- Holds a camera that looks straight up at ceiling markers, inside a robot's head. Datum: the head's axis and the top of the steel plate below.
- Camera: 34 × 34, 60 g, centred on the axis, its underside 117 up. Two M3 threads, 8 deep, 12 to each side of the axis along y.
- Plate: 3 thick, with M3 threads at x −38, y ±11.
- Leads come up through a grommet on the axis, 36 across, and must stay free. Their bundle, 12 thick, is to be held 43 up, close beside the axis.
- The cover is lifted off upward, so camera and leads stay behind.
- Still, dry air; the robot rolls over door bars.
- 400 a year.

The camera belongs on the axis, but the leads come up there. So the bracket stands to one side and reaches over them: a Z of 2 mm steel, laser-cut, folded twice and powder coated.

The foot points away from the axis and takes two M3 screws at x −38, where a driver comes straight down beside the web. The web stands at x −26 to −24, which leaves 6 mm to the grommet. At the top the sheet turns in over the axis, to x 20, and carries the camera on two screws from below.

It is 40 wide, a little more than the camera. For 60 g that is ample, and the width keeps the camera from nodding sideways.

One 4 mm hole in the web, 43 up and 12.5 off the middle, takes a pressed-in stud for the cable clip. The bundle then hangs on the web and not on its plugs. With the bundle in the middle, the clip would put the hole's centre 14 off it and only 6 from the web's edge, and a pressed-in M4 stud needs about 7.2, or the edge bulges and the stud grips less. So the bundle hangs 1.5 off the middle, which does no harm, and the stud has 7.5.

CAD program (FreeCAD, mm):

```python
"""Camera bracket, where it stands in the robot: z = 0 is the ground, and the top of the steel plate lies at z 1393."""

import FreeCAD as App
import Part
from FreeCAD import Vector

SHEET = 3
THIN = 2
CLEAR = {3: 3.4, 4: 4.5, 5: 5.5, 6: 6.6, 8: 9}  # clearance holes, ISO 273 medium
CLIP_REACH = 8
SIDES = (-1, 1)  # left, right
HEAD_Z = 1388
TOP_PLATE_Z = HEAD_Z + THIN
TOP_PLATE_TOP = TOP_PLATE_Z + SHEET
CAMERA_HOLES = 24
CAMERA_Z = 1510
CAMERA_BRACKET, CAMERA_BRACKET_W, CAMERA_SCREW = (-48, -26, 20), 40, (-38, 11)
BUNDLE_D, BUNDLE_Y, BUNDLE_Z = 12, 1.5, 1436  # the head's six leads hang from a clip on the camera bracket, off its middle, which keeps the clip's stud 7.5 from the edge


def fillet_bend(shape, x, z, radius):
    """Round the edge along y that passes through (x, z)."""
    edges = [e for e in shape.Edges
             if e.Length > CAMERA_BRACKET_W - 0.01
             and e.CenterOfMass.distanceToPoint(Vector(x, 0, z)) < 0.01]
    return shape.makeFillet(radius, edges)


BUNDLE_STUD_Y = BUNDLE_D / 2 + CLIP_REACH - BUNDLE_Y
CAMERA_FEET = [(CAMERA_SCREW[0], s * CAMERA_SCREW[1]) for s in SIDES]
CAMERA_SCREWS = [(0, s * CAMERA_HOLES / 2) for s in SIDES]

toe, web, tip = CAMERA_BRACKET
section = [
    (toe, TOP_PLATE_TOP),
    (web + THIN, TOP_PLATE_TOP),
    (web + THIN, CAMERA_Z - THIN),
    (tip, CAMERA_Z - THIN),
    (tip, CAMERA_Z),
    (web, CAMERA_Z),
    (web, TOP_PLATE_TOP + THIN),
    (toe, TOP_PLATE_TOP + THIN),
]
points = [Vector(x, -CAMERA_BRACKET_W / 2, z) for x, z in section]
face = Part.Face(Part.makePolygon(points + points[:1]))
bracket = face.extrude(Vector(0, CAMERA_BRACKET_W, 0))

# bends: THIN inside, twice that outside
bracket = fillet_bend(bracket, web, TOP_PLATE_TOP + THIN, THIN)
bracket = fillet_bend(bracket, web + THIN, TOP_PLATE_TOP, 2 * THIN)
bracket = fillet_bend(bracket, web + THIN, CAMERA_Z - THIN, THIN)
bracket = fillet_bend(bracket, web, CAMERA_Z, 2 * THIN)

holes = [Part.makeCylinder(CLEAR[3] / 2, CAMERA_Z + 1, Vector(x, y, 0)) for x, y in CAMERA_FEET + CAMERA_SCREWS]
holes.append(Part.makeCylinder(4 / 2, -toe, Vector(toe, -BUNDLE_STUD_Y, BUNDLE_Z), Vector(1, 0, 0)))

result = bracket.cut(holes)
Part.show(result)
```
